The output member of a strong small servo turns 90° each way at 100 rpm, delivers 3.43 N m at stall and takes 143 N sideways at its tip. Heights run from the lower face of its lower bearing, 10×2.5 mm, which stands on a fixed journal. A pinion of 11 teeth, module 0.5, 25°, shifted +0.5, lies 10.5 off the axis from 1.4 to 5.4; above it a 14.4 wheel reaches 7.6. A sensor's springy blade, 2.08 thick and 3 wide, rises on the axis to 4.3. The upper bearing, bore 6, sits from 7.8 to 10.3; fixed ribs from 5.4 up, outside 5.05 radius, must stop the part 6° beyond its travel. Their flat faces are set for a lug 3 wide that points away from the pinion at neutral, when the blade's width lies in line with the pinion. A case lip of 6.1 bore ends at 11.1 and seals on a 5×0.6 O-ring; standard arms follow, with 25-tooth, 5.9 mm splines 4 long and an M3 screw. The gear room is 17.4 wide, but only 15.8 up to 1.4, and 5,000 are built a year.

Gear, stop and shaft are one piece, because any joint between them would have to carry 3.43 N m in very little room. The piece is turned from 16MnCr5, milled, hobbed and splined in dies. It is case-hardened only up to its collar, so the shaft stays tough.

The centre distance gives 2 × 10.5 / 0.5 − 11 = 31 teeth, 16 mm over the tips. They are 3.6 wide and carry 443 N at stall.

The lower bearing is pressed into a 9.99 seat inside the gear, which saves its height. A slot 2.0 wide above it grips the sensor's blade without play. The upper journal is ground to 5.99. A 6.4 collar below it keeps the bearing off the wheel.

A lug 3 wide on the gear's upper face meets the ribs. The seal's neck is 5.1 across, and with the M3 thread inside it is the weakest section: 150 MPa in torsion at stall.

The model, in FreeCAD:

```python
"""Output gear. Gear, stop lug, shaft and spline in one piece; z = 0 is the underside of its hub.

Levels named _Z count from the servo's underside, 17.6 below that."""

import FreeCAD as App
import Part
from FreeCAD import Vector
from math import acos, asin, atan2, cos, degrees, hypot, pi, radians, sin, sqrt, tan

UPPER_JOINT_Z = 18.1
TOP_Z = 28.1
BOSS_H = 0.6
BOSS_Z = TOP_Z + BOSS_H
SPIGOT_H = 0.9
LEAD_IN, DRILL_POINT = 0.2, 118
SHIFT = 0.5
OUTPUT_GEAR = (0.5, 31, -SHIFT, 1, 25, 0.01)  # module, teeth, shift, addendum, angle, thinning
WHEEL_3_W = 2.1
OUTPUT_W = 3.6
GAP = 0.15
THRUST = 0.2
END_PLAY = 0.1
BEARING_FIT = 0.01
BORE_CHAMFER = 0.1
OUTPUT_Z = UPPER_JOINT_Z + SPIGOT_H + GAP
WHEEL_3_Z = OUTPUT_Z + OUTPUT_W + END_PLAY + GAP
TRAIN_TOP_Z = WHEEL_3_Z + WHEEL_3_W
CEILING_Z = TRAIN_TOP_Z + END_PLAY + THRUST
UPPER_BUSH_Z = CEILING_Z - THRUST
SPLINE_TEETH, SPLINE_D, SPLINE_ROOT_D, SPLINE_ROOT_W, SPLINE_CHAMFER, SPLINE_TIP_Z = 25, 5.9, 5.3, 0.05, 0.5, 32.7
ARM_SCREW_D, ARM_SCREW_LEAD, ARM_SCREW_SINK_D = 3, 0.5, 3.6
ARM_THREAD_L, ARM_DRILL_L = 5.5, 7
BEARING_BORE = 6
BEARING_D = 10
BEARING_W = 2.5
OUTER_RING_BORE = 8.8
JOURNAL_D, BEARING_SEAT_D = BEARING_BORE - BEARING_FIT, BEARING_D - BEARING_FIT
UNDERCUT_W, UNDERCUT_DEPTH = 0.4, 0.1  # the grinding wheel runs out at the foot of the journal and of the seat
HUB_D = 12.4
HUB_Z = 17.6
COLLAR_D = 6.4
RING_RELIEF = 0.1
COLLAR_Z = TRAIN_TOP_Z + END_PLAY + RING_RELIEF  # wheel 3 at its highest clears the upper bearing at its lowest
NECK_D = 5.1
NECK_L = 0.7
SPLINE_Z = BOSS_Z
NECK_Z = SPLINE_Z - NECK_L
LUG_R = 6.7
LUG_W = 3
LUG_BLEND = 2.1
LUG_TOP_Z = UPPER_BUSH_Z - THRUST
POT_SLOT_W, POT_SLOT_L, POT_SLOT_DEPTH, POT_SLOT_LEAD_IN = 2, 4.4, 1.8, 0.3
POT_SLOT_Z = HUB_Z + BEARING_W + THRUST


def polar(r, angle):
    return Vector(r * cos(radians(angle)), r * sin(radians(angle)), 0)


def arc(r, start, end):
    """Arc about the origin, angles in degrees."""
    return Part.Arc(polar(r, start), polar(r, (start + end) / 2), polar(r, end)).toShape()


def curve(points):
    spline = Part.BSplineCurve()
    spline.interpolate(points)
    return spline.toShape()


def prism(outline, foot, top):
    return outline.translated(Vector(0, 0, foot)).extrude(Vector(0, 0, top - foot))


def turned(*points):
    """Solid of revolution about z from its (radius, height) corners."""
    corners = [Vector(r, 0, z) for r, z in points]
    return Part.Face(Part.makePolygon(corners + corners[:1])).revolve(Vector(0, 0, 0), Vector(0, 0, 1), 360)


def point_depth(d):
    """Height of the cone that a twist drill leaves."""
    return d / 2 / tan(radians(DRILL_POINT / 2))


def lug_outline():
    """The output's collar with the stop lug, which points along +x at neutral, away from the pinion."""
    collar_r, half = COLLAR_D / 2, LUG_W / 2
    y = half + LUG_BLEND
    x = sqrt((collar_r + LUG_BLEND) ** 2 - y ** 2)
    touch, corner = degrees(atan2(y, x)), degrees(asin(half / LUG_R))
    blend = [Vector(x, half, 0), Vector(x, y, 0) + polar(LUG_BLEND, (touch - 270) / 2), polar(collar_r, touch)]
    opposite = [Vector(p.x, -p.y, 0) for p in reversed(blend)]
    return Part.Face(Part.Wire([
        arc(LUG_R, -corner, corner),
        Part.makeLine(polar(LUG_R, corner), blend[0]),
        Part.Arc(*blend).toShape(),
        arc(collar_r, touch, 360 - touch),
        Part.Arc(*opposite).toShape(),
        Part.makeLine(opposite[-1], polar(LUG_R, -corner)),
    ]))


def spline_outline():
    """Straight-sided grooves at 90 degrees, with a tooth centred on +x."""
    tip_r, root_r, half = SPLINE_D / 2, SPLINE_ROOT_D / 2, SPLINE_ROOT_W / 2
    offset = root_r - half
    x = (offset + sqrt(2 * tip_r ** 2 - offset ** 2)) / 2
    mouth, foot = degrees(atan2(x - offset, x)), degrees(atan2(half, root_r))
    foot_r = hypot(root_r, half)
    step = 360 / SPLINE_TEETH
    edges = []
    for middle in ((k + 0.5) * step for k in range(SPLINE_TEETH)):
        a, b = polar(tip_r, middle - mouth), polar(foot_r, middle - foot)
        c, d = polar(foot_r, middle + foot), polar(tip_r, middle + mouth)
        edges += [Part.makeLine(a, b), Part.makeLine(b, c), Part.makeLine(c, d),
                  arc(tip_r, middle + mouth, middle + step - mouth)]
    return Part.Face(Part.Wire(edges))


def gear_outline(module, teeth, shift, addendum, angle, thinning):
    """Involute teeth, one of them centred on +x."""
    pitch_d = module * teeth
    tip_d = pitch_d + 2 * module * (addendum + shift)
    root_d = pitch_d - 2 * module * (1.25 - shift)
    angle, pitch_r = radians(angle), pitch_d / 2
    base_r, tip_r, root_r = pitch_r * cos(angle), tip_d / 2, root_d / 2
    thickness = module * (pi / 2 + 2 * shift * tan(angle)) - thinning
    roll = max(pitch_r * sin(angle) - module * (1 - shift) / sin(angle), 0)
    form_r = hypot(base_r, roll)

    def half_tooth(r):
        slant = acos(min(base_r / r, 1))
        return degrees(thickness / pitch_d + tan(angle) - angle - tan(slant) + slant)

    step = 360 / teeth
    flank = [(r, half_tooth(r)) for r in (form_r + (tip_r - form_r) * f for f in (0, 0.15, 0.4, 0.7, 1))]
    foot = flank[0][1] + degrees((form_r - root_r) * tan(angle) / root_r)
    edges = []
    for middle in (k * step for k in range(teeth)):
        rising = [polar(r, middle - half) for r, half in flank]
        falling = [polar(r, middle + half) for r, half in reversed(flank)]
        edges += [
            Part.makeLine(polar(root_r, middle - foot), rising[0]),
            curve(rising),
            arc(tip_r, middle - flank[-1][1], middle + flank[-1][1]),
            curve(falling),
            Part.makeLine(falling[-1], polar(root_r, middle + foot)),
            arc(root_r, middle + foot, middle + step - foot),
        ]
    return Part.Face(Part.Wire(edges))


def slot_outline(length, width):
    x, y = (length - width) / 2, width / 2
    a, b, c, d = Vector(-x, -y, 0), Vector(x, -y, 0), Vector(x, y, 0), Vector(-x, y, 0)
    return Part.Face(Part.Wire([
        Part.makeLine(a, b),
        Part.Arc(b, Vector(x + y, 0, 0), c).toShape(),
        Part.makeLine(c, d),
        Part.Arc(d, Vector(-x - y, 0, 0), a).toShape(),
    ]))


teeth, lug, collar, neck, spline, tip = (z - HUB_Z for z in (OUTPUT_Z, LUG_TOP_Z, COLLAR_Z, NECK_Z, SPLINE_Z, SPLINE_TIP_Z))
core_r = (ARM_SCREW_D - ARM_SCREW_LEAD) / 2

# Hub, collar, journal and neck
journal_r = JOURNAL_D / 2
shaft = turned(
    (0, 0), (HUB_D / 2 - LEAD_IN, 0), (HUB_D / 2, LEAD_IN), (HUB_D / 2, teeth),
    (COLLAR_D / 2, teeth), (COLLAR_D / 2, collar),
    (journal_r - UNDERCUT_DEPTH, collar), (journal_r - UNDERCUT_DEPTH, collar + UNDERCUT_W),
    (journal_r, collar + UNDERCUT_W), (journal_r, neck - BORE_CHAMFER), (journal_r - BORE_CHAMFER, neck),
    (NECK_D / 2, neck), (NECK_D / 2, spline), (0, spline))

# Spline, with its tip chamfered at 45 degrees
spline_l, spline_end_r = tip - spline, SPLINE_D / 2 - SPLINE_CHAMFER
splined_end = prism(spline_outline(), spline, tip).common(
    Part.makeCone(spline_end_r + spline_l, spline_end_r, spline_l, Vector(0, 0, spline)))

gear = shaft.multiFuse([
    splined_end,
    prism(gear_outline(*OUTPUT_GEAR), teeth, teeth + OUTPUT_W),
    prism(lug_outline(), teeth, lug),
]).removeSplitter()

# Hole for the arm's screw
screw_r, sink_r = ARM_SCREW_D / 2, ARM_SCREW_SINK_D / 2
gear = gear.cut(turned(
    (0, tip), (sink_r, tip), (screw_r, tip - (sink_r - screw_r)), (screw_r, tip - ARM_THREAD_L),
    (core_r, tip - ARM_THREAD_L), (core_r, tip - ARM_DRILL_L), (0, tip - ARM_DRILL_L - point_depth(2 * core_r))))

# Seat of the lower bearing, and slot for the potentiometer's blade
seat_r, slot_z = BEARING_SEAT_D / 2, POT_SLOT_Z - HUB_Z
gear = gear.cut(turned(
    (0, 0), (seat_r + LEAD_IN, 0), (seat_r, LEAD_IN), (seat_r, BEARING_W - UNDERCUT_W),
    (seat_r + UNDERCUT_DEPTH, BEARING_W - UNDERCUT_W), (seat_r + UNDERCUT_DEPTH, BEARING_W),
    (OUTER_RING_BORE / 2, BEARING_W), (OUTER_RING_BORE / 2, slot_z), (0, slot_z)))
gear = gear.cut(prism(slot_outline(POT_SLOT_L, POT_SLOT_W), slot_z, slot_z + POT_SLOT_DEPTH)).removeSplitter()
mouth = [e for e in gear.Edges
         if all(abs(v.Z - slot_z) < 1e-4 for v in e.Vertexes) and e.Length < OUTER_RING_BORE]
gear = gear.makeChamfer(POT_SLOT_LEAD_IN, mouth)

result = gear
Part.show(result)
```
